One valve in a pneumatic valve terminal has a single pilot, and this part fills its empty second pocket so that supply air at up to 8 bar always flows on to the outlet, while the exhaust lane stays shut off from that air and from the room above. Depths count from the housing's top face: the pocket is 7.6 mm wide down to 2.9 mm and 5.6 mm wide down to 6.5 mm, where a 4.1 mm recess brings the supply up in the middle; a 1 mm outlet opens into the side below 4.9 mm, the exhaust opens between 2.0 and 2.9 mm, and a plastic floor with a 3.1 mm hole closes the top. Two O-rings, 4 x 1 and 6 x 1 mm, do the sealing, the air lifts the part with 24.6 mm² x 0.8 = 20 N, and 20,000 are needed a year.

Two rings have to part three spaces in a stepped pocket, while air passes underneath. The plug is turned from aluminium 6061-T6 in one chucking; a moulded one would have a parting line across the lower ring's groove, where it could leak.

- The foot ends 6.1 mm deep, 0.4 mm above the pocket's floor. Round the recess that opens π x 4.1 x 0.4 = 5.2 mm², more than the outlet's 0.79 mm². The air itself holds the plug up against the floor above. A gap of 0.1 mm would do only at nominal size: with the moulded pocket 0.05 mm shallow and the plug 0.05 mm long it is gone, and the outlet is cut off. The same errors leave 0.3 mm of this one, which still opens π x 4.1 x 0.3 = 3.9 mm².
- The foot is 5.0 mm wide, which leaves 0.3 mm all round for air to reach the outlet.
- The groove has a 4.0 mm root and is 1.3 mm wide. The 1 mm cord has 0.8 mm of room, a 20% squeeze. Above it the plug is 5.4 mm wide, so only 0.1 mm is open behind the ring.
- A 7.4 mm rim carries the upper ring, 0.2 mm above the exhaust's mouth. The 6.0 mm spigot has an 18 degree lead-in for that ring.

The part in build123d (millimetres):

```python
"""Pilot plug. Fills a single-solenoid valve's empty pilot place; pilot air passes under it to the spool's front end, as an air spring.

z counts up from the valve's underside; the housing's top face, from which depths count, is at z = FLOOR_H.
"""

from build123d import *

GROOVE_W = 1.3
LEAD_L, LEAD_H = 0.3, 0.1  # lead-in of 18 degrees for an O-ring
FLOOR_H = 11
FOOT_Z = 4.9  # 0.4 above the pocket's floor, so that errors of depth and length can't shut off the air
CORE_FOOT_D, CORE_RIM_D, CORE_RIM = 5.4, 7.4, (9.2, FLOOR_H - GROOVE_W)
FOOT_ROOT = 4
FOOT_RING_Z = 7.1
CORE_ROOT = 6


def turned(*outline):
    """An outline of (diameter, z) revolved about z."""
    with BuildPart() as piece:
        with BuildSketch(Plane.XZ):
            Polygon(*[(d / 2, z) for d, z in outline], align=None)
        revolve(axis=Axis.Z)
    return piece.part


def groove(outside, root, z, width=GROOVE_W):
    return [(outside, z - width / 2), (root, z - width / 2), (root, z + width / 2), (outside, z + width / 2)]


def core_foot():
    """Under its lower ring lies the outlet; between its two rings lies the mouth of the exhaust lane."""
    return [(CORE_FOOT_D - 0.4, FOOT_Z), (CORE_FOOT_D - 0.4, FOOT_RING_Z - GROOVE_W / 2), *groove(CORE_FOOT_D, FOOT_ROOT, FOOT_RING_Z)[1:],
            (CORE_FOOT_D, CORE_RIM[0]), *[(CORE_RIM_D, z) for z in CORE_RIM], (CORE_ROOT, CORE_RIM[1]),
            (CORE_ROOT, FLOOR_H - LEAD_L), (CORE_ROOT - 2 * LEAD_H, FLOOR_H)]


result = turned((0, FOOT_Z), *core_foot(), (0, FLOOR_H))
```
